This is the upright backbone of a monitor stand, and the track for its height carriage. Positions are (across, height above the desk), in mm.

- It stands on a plate at height 9, against a cast foot up to height 94 with M4 threads at (±28, 28) and (±28, 84).
- Carriage: 95.6 wide and 8.6 thick over its slide pads, 110 travel.
- Four 8.8 mm neck bosses pass through from the front at ±22, 10 above and below a centre that travels from 294 to 404.
- M4 threads: lift springs (80 N) at (0, 440); stops at (0, 143) and (±30, 435).
- 3 mm lock pin at (±22, 140) and (±22, 242).
- Cover screws, 3.5 mm, at (±30, 120) and (±30, 449).
- No gap may admit a finger.
- Forward moment above the foot: 19 N m.
- Room inside the covers: 130 wide, up to height 457.
- 50,000 a year.

One sheet can be both backbone and track. Galvanised steel DX51D, 2 mm thick, is bent into a channel 100 mm wide and 13 mm deep, with 10 mm lips turned in behind. Each edge is then a rail, 9 mm deep inside, which gives the 8.6 mm pads 0.2 mm of play on each face.

The lips also stiffen it. Across the neck's slots, the section's I is about 4,000 mm⁴, so 19 N m gives 19,000 x 9.4 / 4,000 = 45 MPa.

Two slots let the neck through. The bosses need 110 + 20 + 8.8 = 138.8 mm; the slots are 145 mm long, 3.1 mm to spare at each end, and only 10.5 mm wide to keep fingers out.

A 2 mm sheet holds few turns of an M4 thread. So the four threads for springs and stops have collars drawn 1.7 mm forward, 3.7 mm of thread in all.

At this volume, holes, collars, threads and bends are all made in one progressive die.

CAD program (CadQuery, mm):

```python
"""Column frame."""

import cadquery as cq

SIDES = (-1, 1)
HEAD_Z = 404
STEM_X = 22
FOOT_H = 5
BASE_T = 4
SOLE_Z = FOOT_H + BASE_T
LIFT = 110
FRAME_W, FRAME_D, FRAME_T, FRAME_LIP, FRAME_Y, FRAME_TOP = 100, 13, 2, 10, 5.5, 454
CARRIAGE_TOP = 22
CARRIAGE_LOW = -142
SLOT_W, SLOT_L = 10.5, LIFT + 35  # too narrow for a finger
BUFFER_D = 18
COLLAR_H = 1.7
ANCHOR_Z = 440
BUFFER_SEATS = [(0, HEAD_Z + CARRIAGE_LOW - LIFT - BUFFER_D / 2), *((s * 30, HEAD_Z + CARRIAGE_TOP + BUFFER_D / 2) for s in SIDES)]
COLLARS = [*BUFFER_SEATS, (0, ANCHOR_Z)]
LOCK_D = 3
LOCK_Z = -52
STOW_Z = 140
LOCK_HOLES = [(s * STEM_X, z) for s in SIDES for z in (HEAD_Z - LIFT + LOCK_Z, STOW_Z)]  # the upper ones pin the carriage down, the lower ones store the pin
COLUMN_SCREWS = [(s * 30, z) for s in SIDES for z in (120, 449)]
FOOT_SCREWS = [(s * 28, z) for s in SIDES for z in (28, 84)]


def upright(y):
    """The plane at y, seen from behind: across, up, and its normal to the rear."""
    return cq.Plane(origin=(0, y, 0), xDir=(-1, 0, 0), normal=(0, 1, 0))


def lift_slots():
    """Slots for the neck, and holes for the lock pin."""
    return (
        cq.Workplane(upright(FRAME_Y))
        .pushPoints([(s * STEM_X, HEAD_Z - LIFT / 2) for s in SIDES])
        .slot2D(SLOT_L, SLOT_W, 90)
        .pushPoints(LOCK_HOLES)
        .circle(LOCK_D / 2 + 0.15)
        .extrude(FRAME_T)
    )


def frame_channel():
    height = FRAME_TOP - SOLE_Z
    base = cq.Workplane("XY", origin=(0, FRAME_Y + FRAME_D / 2, SOLE_Z))
    outside = base.rect(FRAME_W, FRAME_D).extrude(height).edges("|Z").fillet(2 * FRAME_T)
    inside = (
        base.rect(FRAME_W - 2 * FRAME_T, FRAME_D - 2 * FRAME_T)
        .extrude(height)
        .edges("|Z")
        .fillet(FRAME_T)
    )
    opening = base.center(0, FRAME_D / 2).rect(FRAME_W - 2 * FRAME_LIP, FRAME_D).extrude(height)
    holes = (
        cq.Workplane(upright(FRAME_Y))
        .pushPoints(FOOT_SCREWS + COLUMN_SCREWS)
        .circle(2.25)
        .pushPoints(COLLARS)
        .circle(2)
        .extrude(FRAME_T)
    )
    return outside.cut(inside).cut(opening).cut(lift_slots()).cut(holes)


# drawn collars lengthen the M4 threads
collars = (
    cq.Workplane("XZ", origin=(0, FRAME_Y, 0))
    .pushPoints(COLLARS)
    .circle((4 + FRAME_T) / 2)
    .circle(4 / 2)
    .extrude(COLLAR_H)
)

result = frame_channel().union(collars)
```
